A motor in the pipette's handle pushes twelve pistons in its head, and the head can be turned to any angle. This part passes the push along the axis. x counts up from the head's lower face, with the pistons at home.

It joins the piston bar, whose top is at x 39 and has an M2.5 thread, 9.5 mm deep with the first 1 mm relieved. At x 105 it meets the drive's plunger, a tube 6.8 mm outside and 4.7 mm inside. Near there it is guided by a 7.0 mm reamed bore, x 95 to 123. The bar's ends run on two 3 mm guide pins, which stand 54 mm to either side of the axis. Bore and pins together must keep the bar square.

A return spring, 6.6 mm outside and 4.9 mm inside, lifts it at x 102 with 18 to 28 N. The spring stands on a loose washer of 4.3 mm bore, underside at x 57.6, over a 7.5 mm hole. Both must stay on this part when the head is opened.

Travel is 14.5 mm up and 2.5 mm down. The plunger pushes with up to 37 N. 5,000 a year.

Since head and handle turn against each other, the push must pass through a round face on the axis. I head the rod from 4 mm stainless 304 wire, which makes stud, shank, head and socket in one piece.

The head is 3 mm long and ground to 6.97 mm, so it runs in the bore with 0.03 mm of play. So short a head could tilt by over half a degree on its own; it keeps the bar square only together with the guide pins, which hold the bar some 70 mm further down. From x 102 to 105 it stays inside the guide over the whole stroke. The spring lifts it from below. The plunger's rim presses on top, outside the 2.5 mm hex socket, which is only 2.9 mm across its corners.

At the other end an M2.5 stud, 8 mm long, draws the 4 mm shoulder down on the bar and so sets the rod square. Thread lock holds it.

A 3.2 mm groove just above the shoulder takes a clip that is wider than the washer's bore. At the top of the stroke the clip is still 0.4 mm below the washer. With the head open it catches the washer, and the spring cannot fly off.

CAD program (FreeCAD, mm):

```python
"""Central rod. Its origin is the shoulder that is screwed down on the bar, with thread lock. The ground head runs in the reamed bore."""

import math

import FreeCAD as App
import Part
from FreeCAD import Vector

STROKE = 14.5
BAR_X = 29.5
BAR_H = 9.5
OVERRUN = 0.4  # room for the bar beyond each end of its stroke
ROD_CLIP = (3.2, 7, 0.6)
CLIP_PLAY = 0.05
ROD_D, ROD_L, ROD_HEAD_D, ROD_HEAD_L, ROD_SOCKET = 4, 66, 6.97, 3, (2.5, 1.8)
ROD_STUD_D = 2.5
ROD_STUD_L = 8
ROD_X = BAR_X + BAR_H
RETURN_SEAT = 57.6
ROD_CLIP_X = RETURN_SEAT - STROKE - OVERRUN - ROD_CLIP[2]  # past the stroke this clip lifts the washer, so that the spring stays on its rod


def turned(profile):
    """A round body from (place along the axis, radius) points."""
    points = [Vector(radius, 0, z) for z, radius in profile]
    face = Part.Face(Part.makePolygon(points + points[:1]))
    return face.revolve(Vector(0, 0, 0), Vector(0, 0, 1), 360)


def ring(start, end, d, bore=0):
    return turned([(start, bore / 2), (end, bore / 2), (end, d / 2), (start, d / 2)])


def clip_groove(clip, top):
    """The groove for an E-clip, with its upper flank at top. The spring's washer presses the clip on the lower flank."""
    groove, outside, thickness = clip
    return ring(top - thickness - CLIP_PLAY, top, outside, groove)


stud, r, head, neck = ROD_STUD_D / 2, ROD_D / 2, ROD_HEAD_D / 2, ROD_L - ROD_HEAD_L
rod = turned([(-ROD_STUD_L, 0), (-ROD_STUD_L, stud), (0, stud), (0, r), (neck, r), (neck, head - 0.2), (neck + 0.3, head),
              (ROD_L - 0.3, head), (ROD_L, head - 0.3), (ROD_L, 0)])
rod = rod.cut(clip_groove(ROD_CLIP, ROD_CLIP_X + ROD_CLIP[2] + CLIP_PLAY - ROD_X))

corner = ROD_SOCKET[0] / 2 / math.cos(math.pi / 6)
hexagon = [Vector(corner * math.cos(i * math.pi / 3), corner * math.sin(i * math.pi / 3), ROD_L) for i in range(6)]
socket = Part.Face(Part.makePolygon(hexagon + hexagon[:1])).extrude(Vector(0, 0, -ROD_SOCKET[1]))

result = rod.cut(socket)
Part.show(result)
```
